We need the conductor that takes the current from the outer end of a low-voltage coil up to its terminal link. Three coils a transformer make 3,000 a year.

Heights are from the coil's foot, distances forward from its axis.
- The coil is copper foil, 400 high, from 10 to 410. In front, its last turn is flat for a width of 40, at a distance of 107. Current must leave the foil over its whole height.
- The coil's end insulation reaches 420.
- The bar from the coil's inner end crosses above, with its underside at 436. It differs by 231 V.
- The link is 40 wide, with its rear face at 166 and an M10 bolt at 481.

A barrier and the high-voltage coil are wound round the outside later, so each millimetre of thickness here pushes them outward. With its end insulation that coil reaches 420 too, as does the barrier, and the bar must cross above both.

The current is 361 A, and 8 kA in a short circuit. All of it lies in oil at up to 100 °C.

Flat copper, 40 x 4, gives 361/160 = 2.3 A/mm². It matches the flat on the last turn, and adds only 4 mm under the high-voltage coil. In a short circuit 8,000/160 = 50 A/mm² warms it by about 16 K in a second.

The bar starts at the coil's foot and lies along the full 400 of the foil, which is TIG welded to it. If it gripped only the top, the current would crowd there. Copper on copper makes that weld simple.

Above the coil it is cranked forward. The level part lies between 425 and 429: 5 above the end insulation and 7 under the other bar. It then rises with its front face at 166, flat against the link, and ends at 501, 20 beyond the bolt. This lap of 40 x 40 has about 1,500 mm² of contact, or 0.24 A/mm².

Both bends have an inside radius of 4, one thickness. The bolt hole is 11.

The part in OpenSCAD (millimetres):

```openscad
// Finish bar. Its z axis is the coil's, with z = 0 at the coil's foot; forward is -y.
// Constants that end in _Z are heights from under the tank's skids, where the coil's foot is at COIL_Z = 233.

$fn = 96;
eps = 0.1;

CLEAR_10 = 11;
PLATE_T = 4;  // the tank's floor
SKID_H = 50;
FLOOR_Z = SKID_H + PLATE_T;
CORE_W = 145;
WINDOW_H = 440;
WOOD_T = 20;
FOOT_GAP = 4;
FOOT_Z = FLOOR_Z + FOOT_GAP;
CORE_Z = FOOT_Z + WOOD_T;
CORE_TOP = CORE_Z + WINDOW_H + 2 * CORE_W;
CORE_MID = (CORE_Z + CORE_TOP) / 2;
COIL_H = 420;
COIL_Z = CORE_MID - COIL_H / 2;
STRIP_T = 4;
DUCT = STRIP_T + 0.1;  // the turns bear on the strips' corners
SLEEVE_R = [77, 78];  // 1 clear of the limb's corners
// 5.77 V a turn, which is 1.65 T in the core; the ducts give an impedance of 4.6 %
LV_TURNS = 40;
LV_FOIL_T = 0.45;
LV_PAPER_T = 0.075;
LV_COIL_R = [SLEEVE_R[1], SLEEVE_R[1] + LV_TURNS * (LV_FOIL_T + LV_PAPER_T)];
BAR_W = 40;
BAR_T = 4;
FINISH_IN_Y = -LV_COIL_R[1] - DUCT - 1.5 * BAR_T;  // the finish bar lies on the last turn
FINISH_KNEE_Z = COIL_Z + COIL_H + 7;
FINISH_OUT_Y = -164;
LINK_Z = 714;

function arc(centre, r, from, to) =
    let (steps = $fn / 4)
    [for (i = [0:steps])
        let (a = from + (to - from) * i / steps)
        centre + r * [cos(a), sin(a)]];

// The section of sheet that follows a middle line up, out at the knee and up again;
// its inside radii are one thickness.
module bent(inner_y, knee_z, outer_y, top_z, thickness) {
    half = thickness / 2;
    inside = thickness;
    outside = inside + thickness;
    middle = inside + half;
    lower = [inner_y - middle, knee_z - middle];  // bend centres
    upper = [outer_y + middle, knee_z + middle];

    polygon(concat(
        [[inner_y + half, 0]],
        arc(lower, outside, 0, 90),
        arc(upper, inside, 270, 180),
        [[outer_y + half, top_z], [outer_y - half, top_z]],
        arc(upper, outside, 180, 270),
        arc(lower, inside, 90, 0),
        [[inner_y - half, 0]]
    ));
}

module finish_bar(inner_y, knee_z, outer_y, bolt_z) {
    difference() {
        rotate([90, 0, 90])
            linear_extrude(BAR_W, center = true)
                bent(inner_y, knee_z - COIL_Z, outer_y, bolt_z + BAR_W / 2 - COIL_Z, BAR_T);
        translate([0, outer_y, bolt_z - COIL_Z])
            rotate([90, 0, 0])
                cylinder(d = CLEAR_10, h = BAR_T + 2 * eps, center = true);
    }
}

finish_bar(FINISH_IN_Y, FINISH_KNEE_Z, FINISH_OUT_Y, LINK_Z);
```
